A steel Tr16 x 4 screw shifts each of two saw heads by hand, and needs a fixed thread in a bracket on the machine's frame that takes 200 N in both directions. The bracket is 12 mm thick with a 24 mm bore; measured from its inner face at mid travel, the screw's thread reaches from 62 mm inside to 22 mm outside, and it moves 30 mm either way with the head. At the ends of that travel the head comes within 36 mm of the inner face, and the screw's spanner square begins 27 mm outside it, while a frame member lies 18 mm below the axis; dust is abrasive, the thread should be replaceable, and 60 a year are required.

Only the stretch from 32 to 8 mm inside the bracket is covered by the screw's thread at every setting, so the nut's thread has to sit about there and not in the bracket. I put it from 34 to 10 mm inside, 24 mm long, which keeps at least 19 mm engaged at full depth. From there outward a 17 mm bore clears the screw.

Bronze CuSn12 runs on the steel screw without seizing. Body, seat, groove and thread are turned in one chucking, so the thread is true to the bracket.

The 23.9 mm body slips through the 24 mm bore, and a seat of 24.04 mm then presses in over 11 mm. A 28 mm rim outside the bracket takes the load when the head is drawn outward. A circlip in the groove just inside takes it when the head is pushed in. With the clip off, a worn nut can be pressed out.

The part in FreeCAD (millimetres):

```python
"""Adjusting nut. Z runs outward from its inner end, which lies 34 inside the bracket's inner face."""

from math import radians, tan

import FreeCAD as App
import Part
from FreeCAD import Vector

FRAME_W = 1250
PLATE_T = 12
BRACKET_BORE = 24
LEAD = 4
FLANK_ANGLE, ROOT_PLAY, FLANK_PLAY = 30, 0.25, 0.1
NUT_PRESS = 0.04
ADJUSTER_D = 16
ADJUSTER_X = 547
ADJUSTER_NUT_X, ADJUSTER_NUT_THREAD, ADJUSTER_RIM_D, ADJUSTER_RIM = ADJUSTER_X + 11 * LEAD, 24, 28, 10
ADJUSTER_NUT_SEAT, ADJUSTER_WAY = FRAME_W / 2 - ADJUSTER_NUT_X, ADJUSTER_D + 1
ADJUSTER_NUT_L = ADJUSTER_NUT_SEAT + PLATE_T + ADJUSTER_RIM
NUT_CLIP, NUT_GROOVE = (22.9, 29, 1.2), 1.6  # circlip DIN 471 24 x 1.2


def outline(points):
    """A closed outline in the XZ plane."""
    return Part.makePolygon([Vector(x, 0, z) for x, z in points + points[:1]])


def turn(profile):
    """Revolves corners (diameter, z) about Z."""
    face = Part.Face(outline([(d / 2, z) for d, z in profile]))
    return face.revolve(Vector(0, 0, 0), Vector(0, 0, 1), 360)


def groove_width(depth):
    """Of a trapezoidal thread, so far under its pitch line."""
    return LEAD / 2 + FLANK_PLAY - 2 * depth * tan(radians(FLANK_ANGLE / 2))


def trapezoid_thread(piece, d, first, turns, inside=False):
    """Cuts a right-hand 30 degree thread along Z, from lead number first on; a nut's groove lies half a lead further."""
    pitch_r, z = d / 2 - LEAD / 4, LEAD / 2 * inside
    depths = LEAD / 4 + ROOT_PLAY, -LEAD / 4 - 0.3
    root, mouth = (pitch_r + (depth if inside else -depth) for depth in depths)
    narrow, wide = (groove_width(depth) / 2 for depth in depths)
    profile = outline([(root, -narrow), (mouth, -wide), (mouth, wide), (root, narrow)])
    helix = Part.Wire(Part.makeLongHelix(LEAD, turns * LEAD, pitch_r, 0))
    groove = helix.makePipeShell([profile], True, True)
    return piece.cut(groove.translated(Vector(0, 0, z + first * LEAD)))


def adjusting_nut_profile():
    """Threaded at its inner end; pressed into the bracket, and shut in between its rim and a circlip."""
    core, way, body, seat = ADJUSTER_D - LEAD, ADJUSTER_WAY, BRACKET_BORE - 0.1, BRACKET_BORE + NUT_PRESS
    groove, rim = ADJUSTER_NUT_SEAT - NUT_GROOVE, ADJUSTER_NUT_SEAT + PLATE_T
    return [(core, (way - core) / 2), (way, 0), (body - 2, 0), (body, 1), (body, groove), (NUT_CLIP[0], groove), (NUT_CLIP[0], ADJUSTER_NUT_SEAT),
            (body, ADJUSTER_NUT_SEAT), (seat, ADJUSTER_NUT_SEAT + 1), (seat, rim),
            (ADJUSTER_RIM_D, rim), (ADJUSTER_RIM_D, ADJUSTER_NUT_L - 1), (ADJUSTER_RIM_D - 2, ADJUSTER_NUT_L),
            (way, ADJUSTER_NUT_L), (way, ADJUSTER_NUT_THREAD + 0.3 * (way - core)), (core, ADJUSTER_NUT_THREAD)]


def make_adjusting_nut():
    piece = turn(adjusting_nut_profile())
    return trapezoid_thread(piece, ADJUSTER_D, -1, ADJUSTER_NUT_THREAD // LEAD + 2, inside=True)


result = make_adjusting_nut()
Part.show(result)
```
